This upright plate is the backbone of one leg of a driverless vehicle; 40 are needed a year. Measured from nose and floor, a deck plate lies on it at height 432 from 6 to 2,075 mm, and cross bulkheads 8 mm thick meet it up to height 203 at 101, 581, 860, 1,457, 1,905 and 2,067. Outer ribs and gussets stand at 30, 317, 400, 950, 1,067, 1,345, 1,630 and 2,000; axle housings 140 wide and 104 high pass through at 205 and 1,825, centred at 139.5, and the front one rocks up by 8.5 mm; a battery shelf is held at 1,800 and 1,985, height 229, and a tail cover at 2,158, height 414. It carries 7.6 kN spread between the axles, plus the front wheels' side thrust, indoors and behind skins, at least 60 mm above the floor.

The plate must join many cross pieces in the right places, so it is laser-cut from 8 mm S235, which welds easily and is coated afterwards. It runs from height 66 to 432.

Two rows of windows take out weight. No lower window lies at a bulkhead, and no upper one at a rib or gusset. Above the front axle the plate stays whole, for the side thrust.

Taken as a beam on the axles, 7.6 kN × 1,620 / 8 gives 1.54 kN·m. Through two windows the section modulus is still about 84,000 mm³, so overall bending is 18 N/mm².

The axle openings are 148 wide and open below, so the housings have 4 mm on each side. Their top at 203 leaves 3 mm above the rocking housing. A horn 36 high reaches back to the tail cover, with an M4 thread in its end. The shelf's M6 threads are cut straight into the plate.

CAD program (build123d, mm):

```python
"""Frame side."""

from build123d import *

CUT = Mode.SUBTRACT
FORE = (-1, 0, 0)
SIDES = (-1, 1)
DECK_Z = 440
SIDE_END, TAIL_CHAMFER = 2100, 60
TAIL_X = SIDE_END + TAIL_CHAMFER
SKIN = 2
FLOOR_Z = 203
SLOT_X = 2077
TAIL_HORN = 36
NOSE_AXLE = 205
WHEELBASE = 1620
AXLES = (NOSE_AXLE, NOSE_AXLE + WHEELBASE)
HOUSING_FLANGE = (140, 104, 22)
FRAME_T, FRAME_Y, FRAME_X, FRAME_BOTTOM = 8, 318, (6, SLOT_X - SKIN), 66
DECK_T = 6
FRAME_TOP = DECK_Z - SKIN - DECK_T
TAIL_TOP_SCREWS = [(s * (FRAME_Y + FRAME_T / 2), FRAME_TOP - TAIL_HORN / 2) for s in SIDES]
SHELF_SCREWS = [(1800, 229), (1985, 229)]


def span(x, y, r=0, mode=Mode.ADD):
    """A rectangle from x[0] to x[1] and y[0] to y[1]."""
    with Locations((sum(x) / 2, sum(y) / 2)):
        size = abs(x[1] - x[0]), abs(y[1] - y[0])
        RectangleRounded(*size, r, mode=mode) if r else Rectangle(*size, mode=mode)


def about(middle, size):
    return middle - size / 2, middle + size / 2


def holes(d, spots):
    with Locations(*spots):
        Circle(d / 2, mode=CUT)


def rods(d, spots, way, length, mode=Mode.ADD):
    with Locations(*[Plane(spot, z_dir=way) for spot in spots]):
        Cylinder(d / 2, length, align=(Align.CENTER, Align.CENTER, Align.MIN), mode=mode)


def drill(d, spots, way, depth):
    rods(d, spots, way, depth, CUT)


with BuildPart() as p:
    with BuildSketch():
        span(FRAME_X, (FRAME_BOTTOM, FRAME_TOP))
        for x in ((440, 670), (700, 920), (1100, 1320), (1380, 1600), (1670, 1970)):
            span(x, (255, FRAME_TOP - 35), 25, CUT)
        for x in ((330, 545), (625, 830), (900, 1150), (1190, 1420), (1500, 1700)):
            span(x, (FRAME_BOTTOM + 45, 205), 25, CUT)
        for x in AXLES:
            span(about(x, HOUSING_FLANGE[0] + 8), (0, FLOOR_Z), 20, CUT)
        holes(6, SHELF_SCREWS)
        span((FRAME_X[1], TAIL_X - SKIN), (FRAME_TOP - TAIL_HORN, FRAME_TOP))
    extrude(amount=FRAME_T)
    drill(4, [(TAIL_X - SKIN, TAIL_TOP_SCREWS[0][1], FRAME_T / 2)], FORE, 12)

result = p.part
```
